A benchtop chiller is pulled away from the wall by a grip across its back. The same piece stops the unit from being pushed flat against the wall.

- Two upright brackets, 1.5 mm thick, hold it. Their inner faces are 219.2 mm apart.
- Each bracket has a 5.5 mm hole on the grip's axis and a nose rounded to 10 mm radius about it.
- The axis lies 29 mm behind the rear panel. Leave at least 16 mm for fingers in front of the grip, and keep the panel at least 35 mm from a wall.
- Load: 1,050 N upward at mid-span without permanent bend.
- Bare hands, wet cloths, indoor air.
- 2,000 a year.

The load decides the section. Taken as resting freely on its ends, the bar sees 1,050 × 219.2 / 4 = 57.5 Nm. A solid 20 mm round has a section modulus of 785 mm³, so the stress is 73 MPa, under a third of what 6061-T6 yields at.

The same 20 mm matches the bracket noses, leaves 19 mm for fingers and holds the panel 39 mm off the wall.

It is bar stock, cut and faced to 219.2 mm on a lathe. Each end is drilled 18 mm deep and tapped M5 for 14 mm, so a 12 mm screw through the bracket engages 10.5 mm, about two diameters. The end edges are broken 0.3 mm. Anodising suits the hands and the wet cloth.

CAD program (OpenSCAD, mm):

```openscad
// Handle bar. Drawn on end: z runs along its axis, from the middle of its length. In use it lies level across the back.

$fn = 96;

HALF = 112.5;
SKIN = 1;
SHEET = 1.5;
PLAY = 0.2;  // a side, between folded pieces that nest
INNER = HALF - SKIN - PLAY;
REAR_HALF = INNER - SHEET - PLAY;
BAR_D = 20;
BAR_TAPPED = 14;  // M5
BAR_DRILLED = 18;
BAR_CHAMFER = 0.3;
eps = 0.01;

module chamfered_rod(d, h, c) {
    hull() {
        cylinder(d = d, h = h - 2 * c, center = true);
        cylinder(d = d - 2 * c, h = h, center = true);
    }
}

// Goes down from z = 0.
module tapped_hole() {
    translate([0, 0, -BAR_DRILLED])
        cylinder(r = 2.1, h = BAR_DRILLED + eps);
    translate([0, 0, -BAR_TAPPED])
        cylinder(r = 2.5, h = BAR_TAPPED + eps);
}

module bar() {
    difference() {
        chamfered_rod(BAR_D, 2 * REAR_HALF, BAR_CHAMFER);
        for (turn = [0, 180])
            rotate([turn, 0, 0])
                translate([0, 0, REAR_HALF])
                    tapped_hole();
    }
}

bar();
```
